For looks, a waiter robot wears a raised tab in the colour of its base at the foot of its white skirt, in the middle of the front. The skirt is a painted plastic shell whose lower edge is 247 mm above the floor; there its front is gently curved across and leans back by about 7 degrees, and the tab must follow it without a visible gap, within a band that ends 300 mm above the floor and 140 mm to each side of the centre. Nothing loads it but shoes and cleaning cloths, and 200 are needed a year.

Only appearance and a close fit matter here. The back has to follow a surface that curves across and leans, so the tab is sintered in PA12 straight to that shape. A forming or moulding tool for 200 small trim pieces a year would cost more than it saves.

The tab is 4 mm thick, enough to read as raised and to stay stiff while it is glued. It starts 1 mm above the skirt's edge, at 248 mm, and ends at 290 mm. Its width tapers from 252 mm at the foot to 224 mm at the top, and the upper corners are rounded to 16 mm, so that a cloth doesn't catch on them.

The back stands 0.2 mm off the skirt all over, which is the glue line. Bonding needs no holes in the shell and leaves no screw heads in view. The tab is painted before it goes on.

CAD program (FreeCAD, mm):

```python
"""Hem tab."""

import math

import FreeCAD as App
import Part
from FreeCAD import Vector

BOND = 0.2
SEAM_LEAN = 0.03
SKIRT = [(170, 223, 260, 191, 2.6, 0, 2.1, 5), (300, 209, 243, 177, 2.55, 0, 2.1, 12), (450, 194, 230, 162, 2.6, 0, 2.1, 28), (600, 178, 211, 146, 2.7, 0, 2.2, 34),
         (720, 158, 186, 128, 2.8, 0, 2.4, 34), (800, 136, 158, 104, 3, 0, 2.6, 22), (855, 111, 133, 76, 3.4, 0, 2.8, 0), (920, 102, 123, 64, 3.4, 0, 2.8, 0)]
APRON_CROWN, APRON_RIDGE = 0.2, 0.25  # the share of the round that the apron keeps, and the share of its depth over which each corner ridge is rounded
TAB_Z, TAB_FOOT, TAB_TOP, TAB_R, TAB_T = (248, 290), 126, 112, 16, 4


def mirrored(half):
    return [*half, *((-x, y) for x, y in half[::-1] if x)]


def blend(rows, count):
    """Rows at even steps, on curves that pass through the given ones and never overshoot them."""
    steps = [math.hypot(b[0] - a[0], max(abs(v - u) for u, v in zip(a[1:4], b[1:4]))) for a, b in zip(rows, rows[1:])]
    rates = [[(v - u) / h for u, v in zip(a, b)] for a, b, h in zip(rows, rows[1:], steps)]
    slopes = [rates[0], *([2 * p * q / (p + q) if p * q > 0 else 0 for p, q in zip(a, b)] for a, b in zip(rates, rates[1:])), rates[-1]]
    out = []
    for i in range(count):
        s, k = i * sum(steps) / (count - 1), 0
        while k < len(steps) - 1 and s > steps[k]:
            s, k = s - steps[k], k + 1
        t, h = s / steps[k], steps[k]
        out.append([(1 + 2 * t) * (1 - t) ** 2 * a + t * (1 - t) ** 2 * h * p + t * t * (3 - 2 * t) * b + t * t * (t - 1) * h * q
                    for a, b, p, q in zip(rows[k], rows[k + 1], slopes[k], slopes[k + 1])])
    return out


def flattened(sag, apron):
    """How far the skin falls back from the middle of the apron, where the round front would fall back by sag."""
    ridge = apron / (1 - APRON_CROWN)
    past, soft = sag - ridge, APRON_RIDGE * ridge
    return APRON_CROWN * sag + (1 - APRON_CROWN) * ((past + soft) ** 2 / (4 * soft) if abs(past) < soft else max(past, 0))


def quarter(row, count):
    """Evenly spaced points of a row, from the left seam to the middle of the front."""
    z, wide, front, _, n, c, _, apron = row
    deep = front + apron
    fine = []
    for k in range(201):
        x, y = abs(math.cos(k * math.pi / 400)), math.sin(k * math.pi / 400)
        r = ((x**n + y**n + (c * (x + y)) ** n) / (1 + c**n)) ** (-1 / n)
        fine.append(((wide - SEAM_LEAN * deep * y * r) * x * r, -(deep - apron - flattened(deep * (1 - y * r), apron))))
    run = [0]
    for a, b in zip(fine, fine[1:]):
        run.append(run[-1] + math.dist(a, b))
    points, i = [], 0
    for k in range(count + 1):
        s = run[-1] * k / count
        while i < 199 and run[i + 1] <= s:
            i += 1
        t = (s - run[i]) / (run[i + 1] - run[i])
        points.append(Vector(*(u + (v - u) * t for u, v in zip(fine[i], fine[i + 1])), z))
    return points


def around(row, count):
    """A row's points, anticlockwise from above: the front half, which runs a step past each seam."""
    left = quarter(row, count)
    left = [left[0] * 2 - left[1], *left]
    return (left + [Vector(-p.x, p.y, p.z) for p in left[-2::-1]])[::-1]


def outline(points):
    curve = Part.BSplineCurve()
    curve.interpolate(Points=points, Parameters=[float(i) for i in range(len(points))])
    return Part.Wire([curve.toShape(), Part.makeLine(points[-1], points[0])])


def body(inset=0.0):
    """The smooth solid of the front of the skirt, its face moved in by inset."""
    net = [around(row, 24) for row in blend(SKIRT, 37)]
    wires = []
    for i, line in enumerate(net):
        points, last = [], len(line) - 1
        for j, p in enumerate(line):
            along = line[min(j + 1, last)] - line[max(j - 1, 0)]
            out = along.cross(net[min(i + 1, len(net) - 1)][j] - net[max(i - 1, 0)][j])
            out.normalize()
            if i in (0, len(net) - 1):
                flat = out.x**2 + out.y**2
                out = Vector(out.x / flat, out.y / flat, 0)
            points.append(p - out * inset)
        wires.append(outline(points))
    return Part.makeLoft(wires, True, False, False, 8)


corners = [Vector(x, -100, z) for x, z in mirrored([(TAB_FOOT, TAB_Z[0]), (TAB_TOP, TAB_Z[1])])]
face = Part.Face(Part.makePolygon(corners + corners[:1]))
tab = face.extrude(Vector(0, -200, 0))
tab = tab.makeFillet(TAB_R, [e for e in tab.Edges if e.CenterOfMass.z > TAB_Z[1] - 1 and e.BoundBox.YLength > 100])
tab = tab.common(body(-TAB_T - BOND))
tab = tab.cut(body(-BOND))

result = tab
Part.show(result)
```
